Two arms of a quadcopter meet at its centre line, on top of a bottom plate. Your part lies over both roots and holds them down. Each frame has one at the front and one at the rear: 10,000 a year.

Measured from the frame's centre, in mm, each arm has an inner M3 screw at ±10 across, 35.5 along, and an outer one at ±18.5, 26.5. All come from below. The inner ones, already standing, go on into 6 mm posts on your part. The outer ones end here: they rise 4.5 above your underside and are tightened from below, with nobody holding anything above.

Circuit boards fill the space up to 20 along from the centre. Each motor lifts 20 N, 109 outside the arm's grip. The shop is not yet released for carbon-fibre sheet, so a first set may be for fit checks, never for flight.

With nobody holding a nut, the outer screws need a captive thread. A broaching M3 press nut gives one. Its head sits on top, so the screw pulls it tighter into the plate. The plate's 2 mm and the nut's 1.5 mm head use 3.5 of the 4.5 mm of screw.

This nut asks for 4.4 mm of material from its centre to the edge. The outline gives 4.5 mm and still stays 21 mm from the frame's centre, clear of the boards.

One plate spans both arms, about 49 mm wide, so the roots are tied across the centre line. It is routed from carbon-epoxy sheet for flight and from phenolic laminate for the fit-check set. The nut seats are drilled small and circled to 4.25 mm, because the knurl's bite depends on that size. The inner holes are 3.2 mm with a lead-in below, as the plate drops over standing screws.

CAD program (CadQuery, mm):

```python
"""Clamp plate."""

import math
import cadquery as cq

CLAMP_T = 2
EDGE = 0.3  # chamfer on both faces of every outline
M3_CLEAR = 3.2
NUT_SEAT = 4.25
LEAD_IN = 0.2  # at its seat
MOUTH_D = M3_CLEAR + 2 * EDGE  # lead-in where a plate drops over a screw
POST = (10, 35.5)  # inner arm screw and short standoff
NUT = (18.5, 26.5)  # outer arm screw
NUT_LOBE = [(5, 30.6, 4), (19.1, 20.5, 2), (22.8, 24.3, 3)]
CLAMP = [(0, 31.2, 20), *NUT_LOBE, (23.2, 28, 3), (24.6, 31, 1), (18.6, 38.9, 1), (14.2, 38.6, 3), (11.8, 40, 3),
         (7.6, 39.6, 3), (5, 37.1, 4), (0, 36.4, 10)]


def pair(place):
    """A place on the left side and its twin on the right."""
    return [place, (-place[0], place[1])]


def whole(half):
    """The corners of a half outline, and back along the other side."""
    return half + [(-x, y, r) for x, y, r in reversed(half) if x]


def contour(corners):
    """A closed wire through corners (x, y, radius): straight lines, and an arc in each corner."""
    spots = [cq.Vector(x, y) for x, y, _ in corners]
    turns = []
    for k, (_, _, radius) in enumerate(corners):
        back = (spots[k - 1] - spots[k]).normalized()
        ahead = (spots[(k + 1) % len(spots)] - spots[k]).normalized()
        leg = radius / math.tan(back.getAngle(ahead) / 2)
        turns.append((spots[k] + back * leg, spots[k] + ahead * leg))
    outline = cq.Workplane("XY").moveTo(turns[-1][1].x, turns[-1][1].y)
    for start, end in turns:
        outline = outline.lineTo(start.x, start.y).tangentArcPoint((end.x, end.y), relative=False)
    return outline.close()


underside = cq.Workplane(cq.Plane(origin=(0, 0, 0), xDir=(-1, 0, 0), normal=(0, 0, -1)))
top = cq.Workplane("XY", origin=(0, 0, CLAMP_T))

plate = contour(whole(CLAMP)).extrude(CLAMP_T)
plate = plate.faces("|Z").edges().chamfer(EDGE)
plate = plate.copyWorkplane(underside).pushPoints(pair(POST)).cskHole(M3_CLEAR, MOUTH_D, 90)
plate = plate.copyWorkplane(top).pushPoints(pair(NUT)).cskHole(NUT_SEAT, NUT_SEAT + 2 * LEAD_IN, 90)

result = plate
```
